An air cylinder at 7 bar needs a closure at its upper end that also stops the piston. Depths are from the closure's top face in service.
- Cylinder: 44.45 mm bore; above a seat 1.9 mm down it widens to 46 mm.
- A two-turn spiral retaining ring, 3 mm wide in a 47.6 mm groove, lies on the top face and holds it in. Fitters need a little slack to wind the ring in.
- Seal: O-ring 41 x 1.78 mm.
- Piston at the top of its stroke: a 24.8 mm hub stops 3.5 mm down; a circlip 32.7 mm across reaches to 5.2 mm down; a 40 mm magnet reaches to 6.5 mm down.
- Load: 1,086 N from air, or 998 N from the hub.
- -30 to 150 °C. Yearly need: 400.

I turn this from 6061-T6 in two chuckings and clear anodise it. It is 6 mm thick, which stops 0.5 mm short of the magnet. A recess 35 mm wide and 2.5 mm deep takes the hub and clears the circlip, and its floor is the piston's stop.

That leaves 3.5 mm of web. Under 7 bar, held at a radius of 22 mm, it bends with 1.24 x 0.7 x (22 / 3.5)² = 34 MPa, and the hub's push, which bears nearer the middle, with an estimated 40 to 60 MPa. Both are low for 6061-T6.

A flange 45.9 mm across and 1.6 mm thick sits in the wider mouth. The seat is 1.9 mm down, so the cap can sink 0.3 mm while the ring is wound in, and air then lifts it against the ring. The O-ring's groove is 41.65 mm across, which squeezes the cord from 1.78 to 1.4 mm.

The model, in FreeCAD:

```python
"""Cap. The origin is the middle of its underside, with z up; the top face, from which the brief's depths count, is at z = 6."""

import FreeCAD as App
import Part
from FreeCAD import Vector

BORE = 44.45
PLAY = 0.1  # of the sliding and slip fits; all sizes are before coating, which takes up 0.05 at most
MOUTH_D = 46
CAP_T = 6
CAP_RECESS_D, CAP_RECESS_DEPTH = 35, 2.5  # takes the piston's hub and circlip; its floor is the stop at the top of the piston's stroke
CAP_FLANGE_D = MOUTH_D - PLAY
CAP_FLANGE_T = 1.6
CAP_D = BORE - PLAY
CAP_LAND = 1
CAP_GROOVE_D = 41.65
CAP_GROOVE_W = 2.5
TURNED_CHAMFER = 0.3


def groove(inner_d, outer_d, z, width):
    """A ring-shaped cut about the z axis, from z up."""
    outer = Part.makeCylinder(outer_d / 2, width, Vector(0, 0, z))
    inner = Part.makeCylinder(inner_d / 2, width, Vector(0, 0, z))
    return outer.cut(inner)


def circles(shape, z):
    """The circular edges at height z."""
    return [e for e in shape.Edges if isinstance(e.Curve, Part.Circle) and abs(e.CenterOfMass.z - z) < 1e-4]


cap = Part.makeCylinder(CAP_D / 2, CAP_T)
flange = Part.makeCylinder(CAP_FLANGE_D / 2, CAP_FLANGE_T, Vector(0, 0, CAP_T - CAP_FLANGE_T))
cap = cap.fuse(flange).removeSplitter()
cap = cap.makeChamfer(TURNED_CHAMFER, circles(cap, 0) + circles(cap, CAP_T))
cap = cap.cut(groove(CAP_GROOVE_D, MOUTH_D, CAP_LAND, CAP_GROOVE_W))
cap = cap.cut(Part.makeCylinder(CAP_RECESS_D / 2, CAP_RECESS_DEPTH))
recess_rim = [e for e in circles(cap, 0) if abs(e.Curve.Radius - CAP_RECESS_D / 2) < 1e-4]
cap = cap.makeChamfer(TURNED_CHAMFER, recess_rim)

result = cap
Part.show(result)
```
